Therapists swap an exoskeleton's battery between clients, without tools, through the open top of its back pack. This part closes that opening. Put the datum on the centreline at the rim, 49 mm ahead of the pack's rear face. The rim is 140 mm wide with 2 mm walls, narrows behind x -31 to 90 mm at the back, and runs forward to x 55, narrowing from x 48 to 132 mm there, where the wearer's back pad closes the front. Centred at x 8, each side wall has a recess 14.6 mm long, from 13.7 to 26 mm below the rim: right through on the left, 0.9 mm deep on the right. At the back a lamp stands on an ear 14 mm wide and 14 mm high, which stays on the pack. The battery dock's tab ends 8 mm below the rim, and the battery leaves 9 mm inside each side wall. Twenty a year, for dry use.

One finger has to free it, so the lid holds itself by two sprung catches, one for each recess. Pressing the left one through its window lets the lid tilt off.

Each catch is 14 mm wide, 1.5 mm thick and hangs 24 mm below the rim. A 3 mm ramp leads its barb in, and a square ledge holds it. The barb must give way by 0.7 mm. With the ledge 14 mm from the root, the strain is 1.5 x 1.5 x 0.7 / 14² = 0.8 %, which PA12 stands again and again.

Four short tabs, 12 mm wide and 4 mm long, locate the lid inside the rim with 0.3 mm of play. A notch with the same play clears the lamp's ear, so no wire comes away with the lid. The cap rises 18 mm with a 2 mm roof, and its front is open toward the pad. It is sintered from nylon powder, since 20 a year do not pay for a mould with undercuts.

The part in build123d (millimetres):

```python
"""Battery lid. A finger presses its left catch and it tilts off; the battery lifts out by its handle to be charged.
The brief's datum at the rim lies at z = 298 here, with x forward, y to the left and z up."""

from build123d import *

PRINT_PLAY = 0.3
PLATE_X = 47
PLATE_T = 8
SHELL_WALL = 2
SHELL_FRONT = PLATE_X + PLATE_T
LAMP_Z = 306.5
LAMP_EAR = 14
CATCH_X, CATCH_W, CATCH_L, CATCH_T, BARB, BARB_L = 8, 14, 24, 1.5, 0.7, 10      # the battery lid's catches
UPPER_ROWS = ((100, -68, -52, 70, 45), (216, -60, -44, 70, 45), (298, -49, -31, 70, 45), (316, -44, -35, 53, 40))
ADD = Mode.ADD
CUT = Mode.SUBTRACT


def plan(corners, r=0):
    """A polygon; a corner may bring a radius of its own."""
    with BuildSketch() as sketch:
        with BuildLine():
            Polyline(*[c[:2] for c in corners], close=True)
        make_face()
        for c in corners:
            if radius := (c[2] if len(c) > 2 else r):
                fillet(sketch.vertices().sort_by_distance(c[:2])[0], radius)
    return sketch.sketch


def panel(x0, x1, y0, y1, r=0):
    return plan([(x0, y0), (x1, y0), (x1, y1), (x0, y1)], r)


def slab(sketch, z0, z1, mode=ADD, plane=Plane.XY):
    extrude(plane.offset(z0) * sketch, amount=z1 - z0, dir=plane.z_dir, mode=mode)


def skin(sections):
    """Flat facets through polygons of points in space."""
    return Solid.make_loft([Wire.make_polygon(points) for points in sections], ruled=True)


def shell_body(rows, inset=0, top=0, bottom=0):
    front = SHELL_FRONT + (1 if inset else 0)
    sections = []
    for k, (z, back, edge, half, back_half) in enumerate(rows):
        z += bottom if k == 0 else top if k == len(rows) - 1 else 0
        side = [(back + inset, back_half - inset / 2), (edge + inset / 2, half - inset), (SHELL_FRONT - 7, half - inset), (front, half - inset - 4)]
        sections.append([(x, y, z) for x, y in side] + [(x, -y, z) for x, y in reversed(side)])
    return skin(sections)


HATCH_Z, SHELL_Y = UPPER_ROWS[2][0], UPPER_ROWS[2][3]      # the pack's top comes off at its crease


def barb(way):
    """A ramp leads it in, and a square ledge holds."""
    y, low = SHELL_Y - SHELL_WALL, HATCH_Z - CATCH_L
    return plan([(way * (y - 1), low), (way * (y - PRINT_PLAY), low), (way * (y + BARB), low + 3), (way * (y + BARB), low + BARB_L), (way * (y - 1), low + BARB_L)])


rows, y = UPPER_ROWS[2:], SHELL_Y - SHELL_WALL - PRINT_PLAY
with BuildPart() as part:
    add(shell_body(rows))
    add(shell_body(rows, 1.5 * SHELL_WALL + PRINT_PLAY, top=-SHELL_WALL), mode=CUT)
    for way in (1, -1):
        for x, w, length in ((CATCH_X, CATCH_W, CATCH_L), (-20, 12, 4), (34, 12, 4)):
            slab(panel(x - w / 2, x + w / 2, way * (y - CATCH_T), way * y), HATCH_Z - length, HATCH_Z + 2)
        slab(barb(way), CATCH_X - CATCH_W / 2, CATCH_X + CATCH_W / 2, plane=Plane.YZ)
    slab(panel(-LAMP_EAR / 2 - PRINT_PLAY, LAMP_EAR / 2 + PRINT_PLAY, HATCH_Z - 1, LAMP_Z + 5.5 + PRINT_PLAY), -60, -35, CUT, Plane.YZ)

result = part.part
```
